Job: lock a sliding ring holder on a laboratory stand's upright rod, by pressing on the rod when a plastic knob is turned.

- Datum: the centre of the rod, which is 11.1 mm in diameter.
- The holder is aluminium, tapped M5 from 15 to 25 mm from the datum.
- The tip must also reach rods up to 12.7 mm, and draw back behind 15 mm to let the rod out sideways.
- Leave at least 10 mm between the holder and the knob when tight on the 11.1 mm rod, for fingers.
- The ABS knob is moulded round the outer end. It must neither turn on the screw nor pull off. Its hub is 13 mm in diameter, and the knob covers the outer 5 mm of the screw's head.
- Hand torque: up to 0.6 N m.
- Splashes, detergent, ethanol.
- 90,000 needed each year.

At 90,000 a year I head this screw cold from C10C wire and roll its thread, which wastes no metal. Nickel plating keeps off rust.

0.6 N m gives about 600 / (0.2 x 5) = 600 N, or 42 MPa in the M5 thread. The shank is 31.5 mm long. Tight on an 11.1 mm rod, its head stands 12 mm clear of the holder, which leaves room for fingers and ample thread for drawing back. The tip is flat with a 0.5 mm chamfer, so it starts easily in the tapped hole.

The head is there for the knob: 7 mm in diameter, 6.5 mm long and knurled, so that the plastic cannot turn on it. A knurl alone would let the knob creep off along the axis. I therefore roll a groove round the head, 1.5 mm wide and 6 mm in diameter at its floor; the plastic flows in and locks.

CAD program (build123d, mm):

```python
"""Ring screw."""

from build123d import *

PITCH = {4: 0.7, 5: 0.8, 6: 1, 8: 1.25}  # ISO metric coarse
CHAMFER = 0.5
UP = (Align.CENTER, Align.CENTER, Align.MIN)
RING_SCREW = (5, 31.5, 7, 6.5)
POINT = 0.65  # the tip's chamfer, in pitches
LOCK_D, LOCK_Z, LOCK_L = 6, 34.5, 1.5  # a groove in the ring screw's head keeps the knob on
HUB_D = 13


def bar(d, length):
    with BuildPart() as part:
        Cylinder(d / 2, length, align=UP)
        chamfer(part.edges().filter_by(GeomType.CIRCLE), CHAMFER)
    return part.part


def thumbscrew(d, length, head_d, head_l):
    """The tip lies at z = 0; the head is knurled for the knob."""
    with BuildPart() as screw:
        Cylinder(d / 2, length, align=UP)
        chamfer(screw.edges().sort_by(Axis.Z)[0], POINT * PITCH[d])
        with Locations((0, 0, length)):
            add(bar(head_d, head_l))
    return screw.part


def tube(outer, bore, length):
    with BuildPart() as part:
        Cylinder(outer / 2, length, align=UP)
        Hole(bore / 2)
    return part.part


with BuildPart() as screw:
    add(thumbscrew(*RING_SCREW))
    with Locations((0, 0, LOCK_Z)):
        add(tube(HUB_D, LOCK_D, LOCK_L), mode=Mode.SUBTRACT)

result = screw.part
```
